Design the free-end bearing holder of a robot vacuum's cleaning roller. Owners take the roller out, pull this piece off, clear the hair and push it back on. It must not fall off and get lost meanwhile.

Distances run outward from the roller's end face. The roller ends in a steel pin, 2.96 mm in diameter and 10 mm long, with a groove 2.40 mm across from 7.65 to 9.1 mm. A sintered bush, 3 x 6 x 4 mm, must be carried as near the roller as possible.

The piece sits without turning in a slot of the roller housing, which begins 5 mm from the roller and is 12.6 mm wide at its mouth and 12.2 mm at its ceiling, 6.0 mm above the axis. A removable guard closes it with a rib 6.1 mm below the axis and a stop 10.5 mm from the roller.

Speed is 1,400 rpm. In a jam this end carries about 2.4 N sideways; end thrust away from this piece is taken at the other end, and thrust toward it passes through it to the guard's stop. One per robot, 100,000 a year.

A square block cannot turn in the slot, so the outside is 12 x 12 mm with 2 mm corners, and 10 mm long. It starts 0.4 mm from the roller and ends 0.1 mm from the guard's stop.

The bush presses into a 5.92 mm seat, 4 mm deep, at the roller's end. Behind it the pin runs free in a 3.16 mm hole.

Two springy fingers at the outer end keep the cap on the pin. Their barbs drop 0.2 mm into the groove and stand 0.08 mm off its floor, so that they don't drag while the roller turns. The pin has 0.04 mm of play in the 4 mm bush, so at the barbs, 6.2 mm from the bush's middle, it can swing 0.04 / 4 × 6.2 = 0.06 mm. A drop of 0.25 mm would leave only 0.03 mm for that. The 0.08 mm is just 0.02 mm more than the swing, so the barbs of the first mouldings are to be measured. Along the pin, a roller pushed outward goes 0.4 mm before its face meets the cap, and the cap can drift 0.1 mm to the guard's stop. Barbs that fill 1.1 mm of the groove's mouth would have only 0.28 mm and 0.07 mm there, so these fill 0.6 mm. Their inner slope, 1 in 2, enters the groove 8.2 mm from the roller, and their outer slope, at 45 degrees, leaves it at 8.8 mm. That gives 0.55 mm and 0.3 mm along the pin, of which its swing takes at most 0.06 × 2 = 0.12 mm and 0.07 mm. The 0.43 mm and 0.23 mm left are more than the 0.4 mm and 0.1 mm needed. Sloped faces let go when the owner pulls. The fingers are 0.85 mm thick and about 3.2 mm long to the barb, so each snap strains them by 1.5 × 0.85 × 0.2 / 3.2² = 2.5 %. That asks for acetal, and repeated cleaning is still to be tested. They stand inside an 8.4 mm pocket, which shields them from handling.

The cap is injection moulded.

The part in build123d (millimetres):

```python
"""Bearing cap. z runs outward from its inner face, which is 0.4 mm from the roller's end face."""

import math
from build123d import *

DRAFT = 0.6
CAP_X, CAP_W, CAP_BUSH, CAP_FINGERS = (-78.4, -68.4), 12, 4, (5, 8.7)  # its two ends as placed in the robot, its width, the depth of the bush's seat, root and tip of the fingers
ROLLER_PIN = (2.96, 17.5)  # diameter, and length with the 7.5 that sits in the roller


def rect(x0, x1, y0, y1, r=0):
    with BuildSketch() as s:
        with Locations(((x0 + x1) / 2, (y0 + y1) / 2)):
            RectangleRounded(abs(x1 - x0), abs(y1 - y0), r) if r else Rectangle(abs(x1 - x0), abs(y1 - y0))
    return s.face()


def disc(x, y, d):
    with BuildSketch() as s:
        with Locations((x, y)):
            Circle(d / 2)
    return s.face()


def section(points):
    """A closed profile; a point in a list of its own is the middle of an arc."""
    with BuildSketch() as s:
        with BuildLine():
            for k, here in enumerate(points):
                after = points[(k + 1) % len(points)]
                if isinstance(after, list):
                    ThreePointArc(here, after[0], points[(k + 2) % len(points)])
                elif not isinstance(here, list):
                    Line(here, after)
        make_face()
    return s.face()


def prism(face, z0, z1, slope=DRAFT):
    """Extrudes from z0 to z1; it narrows on the way by the draft."""
    way = math.copysign(1, z1 - z0)
    solid = Solid.extrude(Pos(0, 0, z0) * face, (0, 0, z1 - z0))
    walls = [f for f in solid.faces() if abs(f.normal_at().Z) < 1e-6]
    return solid.draft(walls, Plane((0, 0, z0), z_dir=(0, 0, way)), slope) if slope else solid


def turned(points, x=0, y=0, angle=360, start=90):
    """Revolves a profile in r and z about an upright axis."""
    return Pos(x, y) * Rot(0, 0, start) * Solid.revolve(Plane.XZ * section(points), angle, Axis.Z)


def rod(x, y, d, z0, z1):
    return prism(disc(x, y, d), z0, z1, 0)


def post(x, y, d, root, tip):
    """A drafted boss or core pin, d across at its tip."""
    return turned([(0, root), (d / 2 + abs(tip - root) * math.tan(math.radians(DRAFT)), root), (d / 2, tip), (0, tip)], x, y)


def bore(x, y, d, mouth, end, lead=0.4):
    """A hole for a pin or shaft, with its lead-in."""
    return turned([(0, mouth), (d / 2 + lead, mouth), (d / 2, mouth + math.copysign(lead, end - mouth)), (d / 2, end), (0, end)], x, y)


def snap_fingers(x, y, d, root, tip, thick, angle):
    """Two springy fingers beside a pin; their barbs drop 0.2 into its groove, and let go at 45 degrees."""
    r, s = d / 2 + 0.1, math.copysign(1, tip - root)
    profile = [(r, root - 0.5 * s), (r + thick, root - 0.5 * s), (r + thick - 0.1, tip), (r + 0.2, tip), (r - 0.3, tip - 0.5 * s), (r, tip - 1.1 * s)]
    return [turned(profile, x, y, angle, a - angle / 2) for a in (0, 180)]


def flat(shapes):
    return [s for item in shapes for s in (flat(item) if isinstance(item, (list, tuple)) else item.solids())]


def join(*shapes):
    add(flat(shapes))


def cut(*shapes):
    add(flat(shapes), mode=Mode.SUBTRACT)


w, length = CAP_W / 2, CAP_X[1] - CAP_X[0]
with BuildPart() as p:
    join(prism(rect(-w, w, -w, w, 2), 0, length))
    cut(bore(0, 0, 5.92, 0, CAP_BUSH), rod(0, 0, ROLLER_PIN[0] + 0.2, 0, length), post(0, 0, 8.4, length, CAP_FINGERS[0]))
    join(snap_fingers(0, 0, ROLLER_PIN[0], *CAP_FINGERS, 0.85, 45))

result = p.part
```
